- Job: close a hand hole in the deck of an outdoor inspection robot whose body is kept under slight air pressure. Technicians open it to reach a connector and fuses.
- Datum: centre of the hole, on the flat deck. The hole is 140 (x) × 120 (y) mm, corner radius 12.
- The deck has twelve M4 threads: (±77, ±40), (±46.7, ±67), (±77, 0), (0, ±67). All but the one at (-77, 40) go right through into the body; the screws are set in sealing thread locker, which closes them.
- A flat rubber gasket lies between, 1 mm thick, squeezed to 0.8.
- 25 mm of deck round the hole is free.
- Load: 5 mbar in service, 150 mbar at most.
- Rain, sun, refinery air.
- 60 a year.

The cover has to press a thin gasket evenly and stay flat under 150 mbar. Over the hole that pressure makes only 0.015 × 140 × 120 = 252 N, or 21 N a screw, so stiffness decides, not strength.

A flat 3 mm sheet of 5052 bows about 0.14 mm in the middle at full pressure, and less at the screws, which stand no more than 47 mm apart. No ribs or folded edge are needed, and the part is one laser cut, then painted.

The outline is 168 × 148 mm, a 14 mm lap all round. It puts the screw line in the middle of the lap, with 7 mm to the hole's edge and 7 mm to the outside, so rubber seals on both sides of each screw. The 26 mm corner radius keeps that lap constant round the hole's 12 mm corners. Plain 4.5 mm holes leave play for the cast deck's drilled pattern.

The part in OpenSCAD (millimetres):

```openscad
// Service cover. Its underside is on z = 0, which lies 0.8 mm above the deck, on the squeezed gasket.

$fn = 96;
eps = 0.01;

CLEARANCE = 4.5;  // M4

// a hand hole over the fuses and the contactors, beside the deck connector
SERVICE_WIDE = 140;
SERVICE_LONG = 120;
SERVICE_LAP = 14;
SERVICE_RADIUS = 12;
SERVICE_THICK = 3;

SERVICE_X = (SERVICE_WIDE + SERVICE_LAP) / 2;
SERVICE_Y = (SERVICE_LONG + SERVICE_LAP) / 2;

function corners(x, y) = [for (j = [-1, 1], i = [-1, 1]) [i * x, j * y]];

SERVICE_SCREWS = concat(
    corners(SERVICE_X, SERVICE_LONG / 3),
    corners(SERVICE_WIDE / 3, SERVICE_Y),
    [for (i = [-1, 1]) [i * SERVICE_X, 0]],
    [for (j = [-1, 1]) [0, j * SERVICE_Y]]
);

// A rectangle with round corners, centred on the origin.
module rounded_rectangle(wide, long, radius) {
    offset(r = radius)
        square([wide - 2 * radius, long - 2 * radius], center = true);
}

module service_plate(thick) {
    difference() {
        linear_extrude(height = thick)
            rounded_rectangle(
                SERVICE_WIDE + 2 * SERVICE_LAP,
                SERVICE_LONG + 2 * SERVICE_LAP,
                SERVICE_RADIUS + SERVICE_LAP
            );
        for (p = SERVICE_SCREWS)
            translate([p[0], p[1], -eps])
                cylinder(d = CLEARANCE, h = thick + 2 * eps);
    }
}

service_plate(SERVICE_THICK);
```
